The lid of an outdoor box is held by two over-centre latches. Design the bracket on which a latch's lever turns; it sits on the plastic side wall of the base. Distances run back from the base's rim, heights from the wall.
- Pivot: a 3 mm rivet parallel to the rim, 14 back and 8 high.
- Lever: a channel 18 mm wide inside and 20 outside, whose inside corners pass 3.6 mm from the pivot's axis. Shut, its side edges rest 1 mm high, 23 to 35 back, and must not land on plastic.
- Lift: 97 degrees. There the lever's front edge is 3.2 mm in front of the pivot and should stop.
- Load: a pull toward the rim of about 230 N at worst (estimate).
- Wall screws: two M4 on the middle line, 20 and 36 back, heads 8 mm wide.
- 60,000 a year, two per box, exposed to rain.

Pivot, landing and stop can all come from one stamping of 1 mm stainless steel, which needs no coating outdoors.

Two ears carry the rivet in 3.1 mm holes. They measure 17.6 mm over their outsides, which leaves the lever 0.2 mm a side. Each is 6.4 mm wide, 3.2 to either side of the pivot, so the lifted lever's front edge stops against them. Their tops are rounded to 2.9 mm. A square corner would lie 4.5 mm from the axis, and the lever passes at 3.6.

The foot is 21 mm wide under a 20 mm lever, so the shut lever lands on steel.

The pull acts 8 mm above the wall and tips the bracket toward the rim. The front screw is only 6 mm behind the pivot, and its head reaches onto the strip between the ears and holds it down.

A 12.6 mm neck and a 1.3 mm gap part the ears from the foot, so they can be folded up without tearing it.

CAD program (CadQuery, mm):

```python
"""Latch bracket."""

import cadquery as cq

SHEET = 1
SCREW_PITCH = 16
SCREW_HOLE = 4.3
LEVER_X = -14
LEVER_Z = 8
LEVER_W = 20
LATCH_RIVET = 3
BRACKET_W, BRACKET_X = 17.6, -28

UPRIGHT = (True, True, False)

# ears
channel = (
    cq.Workplane("XY", origin=(LEVER_X, 0, SHEET))
    .box(10, BRACKET_W - 2 * SHEET, LEVER_Z + 10, centered=UPRIGHT)
    .edges("|X and <Z")
    .fillet(SHEET)
)
ears = (
    cq.Workplane("XY", origin=(LEVER_X, 0, 0))
    .box(2 * 3.2, BRACKET_W, LEVER_Z + 3.1, centered=UPRIGHT)
    .edges("|X and <Z")
    .fillet(2 * SHEET)
    .cut(channel)
    .edges("|Y and >Z")
    .fillet(2.9)
)

# foot, wide enough for the lever to land on
foot = (
    cq.Workplane("XY", origin=(BRACKET_X - 1.5, 0, 0))
    .box(22, LEVER_W + 1, SHEET, centered=UPRIGHT)
    .edges("|Z")
    .fillet(2)
)
neck = cq.Workplane("XY", origin=(LEVER_X - 3, 0, 0)).box(
    6, BRACKET_W - 5 * SHEET, SHEET, centered=UPRIGHT
)

screws = (
    cq.Workplane("XY", origin=(BRACKET_X, 0, 0))
    .rarray(SCREW_PITCH, 1, 2, 1)
    .circle(SCREW_HOLE / 2)
    .extrude(2 * SHEET, both=True)
)
rivet = (
    cq.Workplane("XZ", origin=(LEVER_X, 0, LEVER_Z))
    .circle(LATCH_RIVET / 2 + 0.05)
    .extrude(BRACKET_W, both=True)
)

result = ears.union(foot).union(neck).cut(screws).cut(rivet)
```
